- Removable cover for a box with an oil pump and a junction board, riding on a gantry carriage at up to 1.5 m/s.
- Box: 210 mm wide, 330 mm high, 148 mm deep. Its top, bottom and front are open; both side walls are closed, and one carries the cable entry.
- Two front lips hold four M5 nuts, 17 mm in from each side, 50 and 280 mm above the box's bottom edge.
- Room: a moving bracket comes down to 20 mm above the box, and the ram's rail passes 267 mm from the box's back. One side of the box is free for 250 mm. The box's back is screwed to a plate, which stands 35 mm above the box over 70 mm of its width.
- Keeps coolant mist and chips off the contents.
- Taken off whenever the oil cartridge is changed.
- 30 a year.

Three sides of the box are open, so one U-shaped sheet can cover them all: front, top and bottom. It is laser cut from 1.9 mm DC01, bent twice and powder coated. There are no corner seams to weld, and no hinge to shake loose.

The hood is 210 mm wide, like the box. Inside it is 334 mm high, which leaves 2 mm above and below, so it slides on without scraping the coating. Its flanges run back 147 mm and end 1 mm short of the box's rear face. At the full 148 mm the top one would end on the plate with no gap, and if bent slightly long it would hold the front off the lips. It adds only about 4 mm above the box, which leaves 16 mm to the moving bracket.

The bare sheet would not keep coolant mist out. The 2 mm gaps would be open along the box's back and both side walls, about 1 m of slit in all. So a strip of soft, oil-resistant closed-cell foam, 10 mm wide and 3 mm thick, is glued inside each flange along the side and rear edges, after coating. The box's edges squeeze it to 2 mm. The rear strip is set flush with the box's rear face, 1 mm past the end of the flange.

The front lies flat on the lips. Four 6 mm holes give the M5 screws 1 mm of play, enough for the bending tolerance of both sheets. The ram's rail leaves less than 120 mm in front, too little to pull the hood straight off. Its ends are open, so after four screws it slides off to the free side. This drags the foam across the edges of the box's side walls and lips, which cut it if they are sharp. The box's designer is asked to round them to a radius of 0.5 mm before the box is coated. A torn strip is replaced before the hood goes back on.

The part in build123d (millimetres):

```python
"""Service hood. x runs forward from the box's back, y up from the middle of the box's height, and z across its width."""

import math
from collections import namedtuple
from build123d import *

UP = (0, 0, 1)
BOTH = (-1, 1)


def grid(xs, ys):
    return [(x, y) for x in xs for y in ys]


BOX_W = 210
BOX_D = 148
BOX_H = 330
BOX_T = 1.9
HOOD_SCREWS = grid((17, BOX_W - 17), (50, 280))
BACK_GAP = 1  # keeps the flanges off the plate behind the box
Fold = namedtuple("Fold", "line t r")  # a bent sheet's middle line, thickness and inside radius


def outline(points):
    """A sketch through corners (x, y) or (x, y, radius)."""
    if sum(a[0] * b[1] - a[1] * b[0] for a, b in zip(points, [*points[1:], points[0]])) < 0:
        points = points[::-1]
    with BuildSketch() as s:
        Polygon(*[p[:2] for p in points], align=None)
        for r in sorted({p[2] for p in points if len(p) > 2}):
            fillet([v for v in s.vertices() if any(p[2:] == (r,) and math.dist(p[:2], (v.X, v.Y)) < 1e-4 for p in points)], r)
    return s.sketch


def bent_section(fold):
    ways = [(Vector(b) - Vector(a)).normalized() for a, b in zip(fold.line, fold.line[1:])]
    sides = {-1: [], 1: []}
    for p, a, b in zip(fold.line, [ways[0], *ways], [*ways, ways[-1]]):
        for side in BOTH:
            q, turn = Vector(p) + Vector(UP).cross(a + b) * (side * fold.t / 2 / (1 + a.dot(b))), a.cross(b).Z
            sides[side].append((q.X, q.Y, fold.r + fold.t * (side * turn < 0)) if abs(turn) > 1e-6 else (q.X, q.Y))
    return outline(sides[-1] + sides[1][::-1])


# Foam strips, 10 wide and 3 thick, are glued inside the flanges and fill the 2 above and below the box.
HOOD_FOLD = Fold([(x, s * (BOX_H / 2 + 2 + BOX_T / 2)) for x, s in ((BACK_GAP, -1), (BOX_D + BOX_T / 2, -1), (BOX_D + BOX_T / 2, 1), (BACK_GAP, 1))], BOX_T, 2)

with BuildPart() as p:
    extrude(bent_section(HOOD_FOLD), BOX_W)
    with BuildSketch(Plane.YZ.offset(BOX_D)), Locations(*[(z - BOX_H / 2, x) for x, z in HOOD_SCREWS]):
        Circle(3)
    extrude(amount=BOX_T, mode=Mode.SUBTRACT)

result = p.part
```
